Between a flat clear cover and a silicon wafer in a display stand, something soft must keep the wafer against its floor.

- Room: a 205 mm rebate, 1 mm deep, round the wafer's 200.8 mm pocket. The cover closes it.
- The wafer is 200 mm across, concentric with the rebate. The surface of its border lies 0.85 mm behind the cover, give or take 0.02 mm, and slopes away outside a radius of 99.5 mm.
- Gold dies begin at a radius of 98.5 mm and must not be touched.
- The wafer must not rattle, yet the press should stay below 100 N, as the cover is held by plastic screws.
- It is seen all round the wafer, so it should not draw the eye.
- It is lifted out at each wafer change. Freight can reach -20 °C.
- 200 a year.

Clear silicone of 30 Shore A stays soft at -20 °C and hardly shows. Cut by laser from 1 mm sheet, the ring needs no tool.

The sheet thickness does the work. In the rebate the ring just fills its 1 mm of depth, but over the wafer it has only 0.85 mm, so the border alone is squeezed, by 0.15 mm. The flat band under it is 0.8 mm wide, about 500 mm². At a modulus near 1.1 MPa that is 1.1 x 0.15 x 500 = 82 N against a rigid cover, and less once the cover bows.

This rests on the true thickness of the sheet, and silicone sold as 1 mm can be 0.2 mm off. At 0.8 mm the ring would not reach the wafer, which would rattle; above 1 mm it is squeezed in the rebate too, and the press climbs fast. So measure the sheet before cutting and use only what lies between 0.9 and 1.0 mm: with the border 0.83 to 0.87 mm behind the cover, that leaves a squeeze of 0.03 to 0.17 mm.

The outside is 204.6 mm, which drops into the rebate with 0.2 mm to spare all round. The 197.4 mm bore puts the inner edge at a radius of 98.7 mm. Pushed fully to one side, it reaches 98.5 mm, exactly where the dies begin, and the squeeze bulges it slightly further, so it has to be laid in centred.

The part in build123d (millimetres):

```python
"""Cushion ring."""

from build123d import *

RING_D, RING_BORE = 204.6, 197.4
RING_T = 1

with BuildPart() as ring:
    with BuildSketch():
        Circle(RING_D / 2)
        Circle(RING_BORE / 2, mode=Mode.SUBTRACT)
    extrude(amount=RING_T)

result = ring.part
```
